We need more counterweight in the steering bay of a glass-lifting machine: at least 60 kg on each side, as far back as it will go. 120 a year.

Measure sideways from the machine's centre plane and up from the floor. The bay's deck is at 300 and its roof plate's underside at 790. The side wall stands at 248. A sheet cover slopes in from 260 out at 615 up, to 168 out at 790 up. The weight stands against the rear wall and is welded to it; the steering motor, round, 76 across and on the centre plane, begins 102 ahead of that wall.

The steering runs up the middle. A gear of 55 radius and a fixed plate reaching 50 out end at 463 up. Above them a column of 20 radius turns 90° each way, with a bolt head that sweeps a radius of 31 between 477 and 493 up. Nothing may touch the steering or the cover. The weight never moves, and it stays damp in winter.

The bay is tall and narrow, so a single thick slab that follows its outline gives the most mass for one cut. I take 100 mm S235 plate, flame-cut; strength doesn't matter here and this is the cheapest steel by weight. That ends 2 mm short of the motor. Plate this thick may come 2 mm over, but the motor is round: where the slab comes nearest, 28 mm from the centre, it still clears by 9 mm.

The outside edge stands 4 mm off the side wall, then slopes parallel to the cover, about 14 mm inside it. The top stops at 775, 15 mm under the roof.

The inner edge is stepped. Up to 510 it stays 66 mm from the centre, clear of the gear by 11 mm and of the sweeping bolt head. Above the bolt only the column is left, so the slab comes in to 28 mm.

The area is about 87,900 mm², so each slab weighs 87,900 × 100 × 7.85 × 10⁻⁶ = 69 kg. It has no features on its faces, so one shape turned round serves both sides. Fillet welds to the rear wall hold it, so it needs no holes. Powder coat keeps off the rust, and goes on with the chassis after welding.

The model, in CadQuery:

```python
"""Bay weight."""

import cadquery as cq

HALF, SILL_T = 260, 12  # thickness of the chassis plates
BAY = HALF - SILL_T
KNEE_Z, ROOF_Z, ROOF_HALF = 615, 790, 168
STEER_DECK_Z = 300
WEIGHT_T, WEIGHT_Y, WEIGHT_STEP = 100, 66, (28, 510)

low, top, (y, z) = STEER_DECK_Z, ROOF_Z - 15, WEIGHT_STEP

result = (
    cq.Workplane("YZ")
    .polyline([
        (WEIGHT_Y, low),
        (BAY - 4, low),
        (BAY - 4, KNEE_Z),
        (ROOF_HALF - 8, top),
        (y, top),
        (y, z),
        (WEIGHT_Y, z),
    ])
    .close()
    .extrude(WEIGHT_T / 2, both=True)
    # the knee and the inner corner of the step
    .edges("|X and (not (<Z or >Z or <Y))")
    .fillet(20)
    # the outer corners
    .edges("|X and (<Z or >Z or <Y)")
    .fillet(10)
)
```
